- Carries a front mounting plate of the host machine on the side beam of a tracked chassis. y is measured from the chassis' centre, z from the floor, x from the rear axle.
- Beam: flat wall face at y 320.
- Mounting plate: 12 mm thick, centred on y 153, lower edge at z 212, from x 1258 forward. A stiffening box stands beside it at the same level, y 159 to 259.
- Worst load: 19.6 kN down at the plate. The track carries it at y 445.
- Above, a sliding nose passes with its lower edge at z 222.
- Below, the belt lies at up to z 76; leave it 50 mm to bend upward.
- An M16 axle bolt with a 31 mm washer sits on the beam's wall at x 1339, z 162. A socket must reach it from inboard.
- 240 a year.

Between the mounting plate and the bent belt there is room for about 85 mm of height, and the axle bolt sits in the middle of it. A hollow section solves both: the socket goes straight through it. I saw it square from 160 × 80 × 6 S355 tube, so there is nothing to fold or machine.

It lies at z 132 to 212. The plate and the box stand on its top, the nose passes 10 mm above, and the belt keeps 56 mm. The bolt is 24 mm above the tube's inner floor, enough for its washer.

The moment is greatest at the plate: 19.6 kN × (445 − 153) mm = 5.7 kN m. With a section modulus of about 70,200 mm³ that is 81 MPa, which leaves room for shocks. The 160 mm width also spreads the weld on the beam's thin wall.

At 185 mm long, the arm runs 12 mm past the plate, which gives room for a weld along the plate's inner face. The box stands against the outer face, so on that side the weld runs along the box's far edge, at y 259.

The part in CadQuery (millimetres):

```python
"""Mount arm, drawn about its own middle: x runs forward, y up and z across the chassis.

In the brief's axes that middle lies at x 1355, y 227.5, z 172.
"""

import cadquery as cq

GAUGE = 890
BEAM_HALF = 125
MOUNT_Y, MOUNT_T = 153, 12
ARM_W = 160
ARM_H = 80
ARM_WALL = 6
ARM_R = 12
INNER_Y = GAUGE / 2 - BEAM_HALF
ARM_L = INNER_Y - MOUNT_Y + 3 * MOUNT_T / 2
width = ARM_W
height = ARM_H
wall = ARM_WALL
radius = ARM_R
length = ARM_L

bore = (
    cq.Workplane("XY")
    .box(width - 2 * wall, height - 2 * wall, length)
    .edges("|Z")
    .fillet(radius - wall)
)
tube = cq.Workplane("XY").box(width, height, length).edges("|Z").fillet(radius).cut(bore)

result = tube
```
